This is the backbone of a printer's vertical axis. It holds two steel rails on which a cantilevered bed rides, inside a chamber that goes from 20 to 90 °C.

Datum: x from the middle, y backward from the rails' mounting plane, z up from the piece's lower end.
- Rails: size 15, 540 long, at x = ±110, nine M4 screws each, pitch 60, first at z = 31.5. One rail sets the direction; the other is aligned to it.
- Deck above, at z = 554.5: M5 screws at x = ±90 and ±135.
- Foot below, at z = 0: M5 screws at x = ±70. It is free to slide as things grow.
- Dowels 4 mm at x = ±40, both ends. All end screws and dowels at y = 4.
- Position sensor: seat at y = -1, M3 screws at x = 65 and 75, z = 501.5.
- Chamber wall at y = 11.

The bed's load is a 104 N m moment, anywhere along the rails. 60 a year.

The plate must grow with its rails, so it is steel. Over 554.5 mm and 70 K, S235 grows 0.47 mm, as the rails do; aluminium would grow 0.89 mm and bow them.

It is laser-cut from 10 mm plate, 300 mm wide, which leaves 2 mm to the chamber wall. Two windows of 120 x 190 mm save 3.6 kg. The two 90 mm strips beside them carry the rails. At their weakest section the full 104 N m gives about 40 MPa, against 235 MPa yield.

The rails need a truer face than rolled plate, so two seats 17 mm wide and 1 mm deep are milled in one clamping. The left rail bears on its seat's outer shoulder. The right one has 1 mm on each side for alignment. Six 6.6 mm holes hold the plate down on the mill.

The end screws are tapped into the plate's edges, clear of the seats, where the full 10 mm remains. Blackening protects it without building up on the seats.

The model, in CadQuery:

```python
"""Z plate.

Here y counts from the printer's front and z from the underside of its floor:
the rails' mounting plane lies at y = 771, and the piece's lower end at z = 45.5.
"""

import cadquery as cq

T = 1.5
T_LINER = 1
TUBE = 30
LINER_Z = (T + TUBE, 600)
Z_PLATE_T = 10
Z_PLATE_HALF = 150
Z_PLATE_Y = 770
Z_FOOT_T = 10
Z_FLOAT = 3  # the Z plate hangs from the deck; its foot slides on two bushes as it grows 0.5, and they shift 2 to square it
Z_PLATE_MID = Z_PLATE_Y + Z_PLATE_T / 2
Z_PLATE_Z = (LINER_Z[0] + T_LINER + Z_FLOAT + Z_FOOT_T, LINER_Z[1])
Z_TOP_HOLES = [(x, Z_PLATE_MID) for x in (-135, -90, 90, 135)]
Z_DOWELS, DOWEL_D, DOWEL_L = [(x, Z_PLATE_MID) for x in (-40, 40)], 4, 16
Z_BASE_HOLES = [(x, Z_PLATE_MID) for x in (-70, 70)]
Z_CLAMP_HOLES = [(x, z) for x in (-78, 78) for z in (100, 295, 490)]
Z_RAIL_X = 110
Z_RAIL_Z = 317
Z_SENSOR = (85, 547)
RAIL_SEAT, RAIL_SEAT_W = 1, 17  # milled seats; the left rail bears on its seat's outer shoulder
RAIL_W, RAIL_PITCH, RAIL_HOLES = 15, 60, 9  # rail 15 with square blocks
SENSOR_HOLES = (10, 20)
PITCH_M5 = 0.8
CLEAR_M6 = 6.6

Z_SENSOR_HOLES = [(Z_SENSOR[0] - k, Z_SENSOR[1]) for k in SENSOR_HOLES]

height = Z_PLATE_Z[1] - Z_PLATE_Z[0]
mid_z = sum(Z_PLATE_Z) / 2
seats = [(-Z_RAIL_X + (RAIL_SEAT_W - RAIL_W) / 2, mid_z), (Z_RAIL_X, mid_z)]

front = cq.Workplane("XZ", origin=(0, Z_PLATE_Y, 0))
base = cq.Workplane("XY", origin=(0, 0, Z_PLATE_Z[0]))
top = cq.Workplane("XY", origin=(0, 0, Z_PLATE_Z[1]))

windows = (
    front.pushPoints([(0, z) for z in (180, 410)])
    .rect(120, 190)
    .extrude(-Z_PLATE_T)
    .edges("|Y")
    .fillet(15)
)

# steel, so that it grows with its rails and the ball screw
plate = (
    cq.Workplane("XY", origin=(0, Z_PLATE_MID, mid_z))
    .box(2 * Z_PLATE_HALF, Z_PLATE_T, height)
    .cut(windows)
)

plate = (
    plate.copyWorkplane(front)
    .pushPoints(seats)
    .rect(RAIL_SEAT_W, height)
    .cutBlind(-RAIL_SEAT)
    # rail bed 15
    .copyWorkplane(front)
    .center(0, Z_RAIL_Z)
    .rarray(2 * Z_RAIL_X, RAIL_PITCH, 2, RAIL_HOLES)
    .circle(4 / 2)
    .cutThruAll()
    # they hold it on the mill
    .copyWorkplane(front)
    .pushPoints(Z_CLAMP_HOLES)
    .circle(CLEAR_M6 / 2)
    .cutThruAll()
    .copyWorkplane(front)
    .pushPoints(Z_SENSOR_HOLES)
    .circle(3 / 2)
    .cutThruAll()
)

# M5 threads, each with its core hole three pitches deeper
for plane, places, depth in ((top, Z_TOP_HOLES, -12), (base, Z_BASE_HOLES, 13)):
    core = 3 * PITCH_M5 if depth > 0 else -3 * PITCH_M5
    plate = (
        plate.copyWorkplane(plane)
        .pushPoints(places)
        .circle((5 - PITCH_M5) / 2)
        .cutBlind(depth + core)
        .copyWorkplane(plane)
        .pushPoints(places)
        .circle(5 / 2)
        .cutBlind(depth)
    )

for plane, s in ((base, 1), (top, -1)):
    plate = (
        plate.copyWorkplane(plane)
        .pushPoints(Z_DOWELS)
        .circle(DOWEL_D / 2)
        .cutBlind(s * (DOWEL_L / 2 + 1))
    )

result = plate
```
